Design the output shaft that carries a mobile robot's drive wheel. Distances run outward from the side wall's inner face. Two 6005 bearings (25 × 47 × 12) sit at −60 to −48 and −6 to +6 mm. A gear with a 30 mm bore, chamfered 0.5 mm, and an 8 × 7 key lies from −30 to −14 and is fitted from the inner end. A 25 mm bore seal sleeve fills +6 to +20, and the wheel's hub, 25 mm bore with an 8 × 7 key, +20 to +44. An M8 screw and washer hold the hub on. The wheel puts up to 1,200 N on the shaft at +32.5, in a hard stop from reverse, and the drive 39 N m at peak, in both directions. The gearbox runs in grease; 300 shafts a year.

Bending peaks at the outer bearing: 1,200 N × 32.5 mm / 1,534 mm³ = 25 MPa, with 13 MPa of torsion, so 25 mm is ample. The keyways decide the steel. The gear's 14 mm key presses its seat with 2.6 kN / (6 × 4 mm) = 108 MPa, reversing, so I choose 42CrMo4. The shaft is turned, both keyways are milled, and the two bearing seats and the gear seat are ground. No grinding wheel can leave a sharp root, so each of the three seats meets its shoulder in a 0.3 mm radius, which clears the bearings' 0.6 mm corners and the gear's 0.5 mm chamfer. A 34 mm collar stops the gear. On the collar's outer side a 31.5 mm step shoulders the bearing, which wants at least 28.2. The inner bearing's shoulder is 29.8, so the gear slides over it to its 0.045 mm press fit. Beyond the outer bearing the diameter drops to 24.96, a sliding fit. The shaft ends 0.5 mm inside the hub's face, so the washer clamps hub, sleeve and bearing together.

CAD program (build123d, mm):

```python
"""Wheel shaft."""

from build123d import *

UP = (0, 0, 1)
LEFT = (1, 0, 0)
BACK = (0, 1, 0)
HANG = (Align.CENTER, Align.CENTER, Align.MAX)
WHEEL_BEARING = (25, 47, 12, 32)
SLIP = 0.04
BEARING_FIT = 0.01
LEAD_IN = 0.5
ROOT_RADIUS = 0.3  # where a ground seat meets its shoulder; clears a 6005's 0.6 corner and the gear's 0.5 chamfer
PRESS = {16: 0.03, 28: 0.045, 30: 0.045}  # interference by diameter
CASE_DEPTH = 47.5
GASKET_T = 0.5
LID_Z = -CASE_DEPTH - GASKET_T
OUTER_BEARING_Z, GEAR_SEAT_D, WHEEL_GEAR_Z, WHEEL_GEAR_W = -6, 30, -30, 16
COLLAR_D, COLLAR_END, ABUTMENT_D = 34, -9, 31.5  # shoulders of the gear and of the outer bearing; a 6005 wants 28.2 or more
HUB_WEB = (20, 44)
KEYS = {8: (2, 2, 1.2, 1), 12: (4, 4, 2.5, 1.8), 14: (5, 5, 3, 2.3), 16: (5, 5, 3, 2.3), 20: (6, 6, 3.5, 2.8), 25: (8, 7, 4, 3.3), 30: (8, 7, 4, 3.3)}  # DIN 6885 by shaft: width, height, depth in shaft and hub
WHEEL_KEY = (31.5, 20)
WHEEL_GEAR_KEY = (-22, 14)
PITCH = {3: 0.5, 4: 0.7, 5: 0.8, 6: 1, 8: 1.25}


def at(x, y, z, z_dir=UP, x_dir=None):
    """A place whose z points along z_dir; x lies along the program's x or y unless given."""
    return Plane((x, y, z), x_dir=x_dir or (BACK if z_dir[0] else LEFT), z_dir=z_dir).location


def tapped(places, d, depth):
    """Blind threads that start at each place and run down its z, with the core hole three pitches deeper."""
    with Locations(*places):
        Cylinder(d / 2, depth, align=HANG, mode=Mode.SUBTRACT)
        Cylinder(core_drill(d) / 2, depth + 3 * PITCH[d], align=HANG, mode=Mode.SUBTRACT)


def core_drill(d):
    return round(d - PITCH[d] + 0.01, 1)


def turned(points):
    """The half section through (diameter, z) points, to be revolved about z."""
    return Face(Wire.make_polygon([(d / 2, 0, z) for d, z in points]))


def key_place(d, middle):
    """The floor of a shaft's keyway on +x."""
    return at(d / 2 - KEYS[d][2], 0, middle, LEFT, UP)


def key_seat(d, middle, length):
    width, height = KEYS[d][:2]
    with BuildSketch(Plane(key_place(d, middle))) as slot:
        SlotOverall(length, width)
    extrude(slot.sketch, height, mode=Mode.SUBTRACT)


def shaft_section(start, steps):
    """A shaft through (diameter, end) steps from start, chamfered at both ends and where a step leads on to a seat; a slight step is a short taper."""
    points, z = [(0, start)], start
    for k, (d, end) in enumerate(steps):
        before, after = steps[k - 1][0] if k else 0, steps[k + 1][0] if k + 1 < len(steps) else 0
        points += [(d - 2 * LEAD_IN, z), (d, z + LEAD_IN)] if d - before > 1.5 else [(d, z + (0 < before - d < 0.5))]
        points += [(d, end - LEAD_IN), (d - 2 * LEAD_IN, end)] if d - after > 1.5 else [(d, end - (0 < after - d < 0.5))]
        z = end
    return points + [(0, z)]


WHEEL_SHAFT_END = HUB_WEB[1] - 0.5
WHEEL_SHAFT_SECTION = shaft_section(LID_Z - WHEEL_BEARING[2], [
    (WHEEL_BEARING[0] + BEARING_FIT, LID_Z), (GEAR_SEAT_D - 0.2, WHEEL_GEAR_Z), (GEAR_SEAT_D + PRESS[GEAR_SEAT_D], WHEEL_GEAR_Z + WHEEL_GEAR_W), (COLLAR_D, COLLAR_END), (ABUTMENT_D, OUTER_BEARING_Z),
    (WHEEL_BEARING[0] + BEARING_FIT, OUTER_BEARING_Z + WHEEL_BEARING[2]), (WHEEL_BEARING[0] - SLIP, WHEEL_SHAFT_END)])
SEAT_ROOTS = [(WHEEL_BEARING[0] + BEARING_FIT, LID_Z), (GEAR_SEAT_D + PRESS[GEAR_SEAT_D], WHEEL_GEAR_Z + WHEEL_GEAR_W), (WHEEL_BEARING[0] + BEARING_FIT, OUTER_BEARING_Z)]  # diameter, z

with BuildPart() as shaft:
    revolve(turned(WHEEL_SHAFT_SECTION), Axis.Z)
    fillet([e for e in shaft.edges().filter_by(GeomType.CIRCLE) if any(abs(2 * e.radius - d) + abs(e.center().Z - z) < 0.01 for d, z in SEAT_ROOTS)], ROOT_RADIUS)
    key_seat(GEAR_SEAT_D, *WHEEL_GEAR_KEY)
    key_seat(WHEEL_BEARING[0], *WHEEL_KEY)
    tapped([(0, 0, WHEEL_SHAFT_END)], 8, 15)

result = shaft.part
```
